- Turns air pressure into thrust in a 32 mm bore, both ways. Datum: its front face, which bears on the rod's shoulder.
- The shoulder is 11.9 mm across with a 0.3 mm edge break. A 7.96 mm spigot runs 7.5 mm in from it, with a 0.4 mm radius at its root.
- A magnet holder bears on the rear face at 9.5 mm and centres on a 7.96 mm pilot, 1.5 mm long, also with a 0.4 mm root radius.
- A screw clamps all three with 4 kN.
- To carry: a two-way seal 32 × 24 × 3 mm, a split guide band 32 × 29 × 2.5 mm, and an O-ring 7.5 × 1.5 mm that seals on the spigot.
- The hard-anodised aluminium bore must touch only seal and band.
- Air up to 0.7 MPa, 1.5 MPa at proof; 12,000 needed each year.

The piston is short and round, and light metal keeps the moving mass down: 6061-T6, turned from bar. Seat face, grooves and hole are cut in one chucking, so they run true to each other.

The outside is 31.6 mm, 0.2 mm a side below the bore, and the guide band stands proud of it. The seal groove lies in front, 3.3 mm wide and 24 mm at its floor, and the band groove behind, 2.65 mm wide and 29 mm at its floor. A 1.3 mm land separates them.

Inside the 8 mm hole a 10.4 mm groove squeezes the O-ring by about a fifth and stops air creeping along the spigot.

Both mouths of the hole have 0.5 mm chamfers, because the neighbours' 0.4 mm radii would otherwise hold the faces apart. That leaves 37 mm² under the rod's shoulder: with the proof push, at most (4000 + 1206)/37 ≈ 141 MPa, against a yield of 276 MPa.

The part in CadQuery (millimetres):

```python
"""Piston. z = 0 is the face that bears on the rod's shoulder."""

import cadquery as cq

BORE = 32
EDGE_BREAK = 0.3
ORING_SQUEEZE = 0.2
ORING_CORD = 1.5
ORING_GLAND = ORING_CORD * (1 - ORING_SQUEEZE)
ORING_GROOVE_WIDTH = 1.85
SPIGOT = 8
PISTON = 31.6  # only the seal and the guide band touch the bore
PISTON_LENGTH = 9.5
PISTON_LAND = 1.3
PISTON_SEAL_INSIDE = 24
PISTON_SEAL_GROOVE_WIDTH = 3.3
BAND_INSIDE = 29
BAND_GROOVE_WIDTH = 2.65
BAND_GROOVE_START = 2 * PISTON_LAND + PISTON_SEAL_GROOVE_WIDTH
PISTON_MOUTH_CHAMFER = 0.5  # clears the radii at the rod's shoulder and the holder's pilot
PISTON_ORING_GROOVE = SPIGOT + 2 * ORING_GLAND
PISTON_ORING_START = 3.5


def ring(inside, outside, z, width):
    return (
        cq.Workplane("XY", origin=(0, 0, z))
        .circle(outside / 2)
        .circle(inside / 2)
        .extrude(width)
    )


seal_groove = ring(PISTON_SEAL_INSIDE, BORE, PISTON_LAND, PISTON_SEAL_GROOVE_WIDTH)
band_groove = ring(BAND_INSIDE, BORE, BAND_GROOVE_START, BAND_GROOVE_WIDTH)
oring_groove = ring(SPIGOT, PISTON_ORING_GROOVE, PISTON_ORING_START, ORING_GROOVE_WIDTH)

piston = (
    ring(SPIGOT, PISTON, 0, PISTON_LENGTH)
    .edges(cq.selectors.RadiusNthSelector(-1))
    .chamfer(EDGE_BREAK)
    .edges(cq.selectors.RadiusNthSelector(0))
    .chamfer(PISTON_MOUTH_CHAMFER)
    .cut(seal_groove)
    .cut(band_groove)
    .cut(oring_groove)
)

result = piston
```
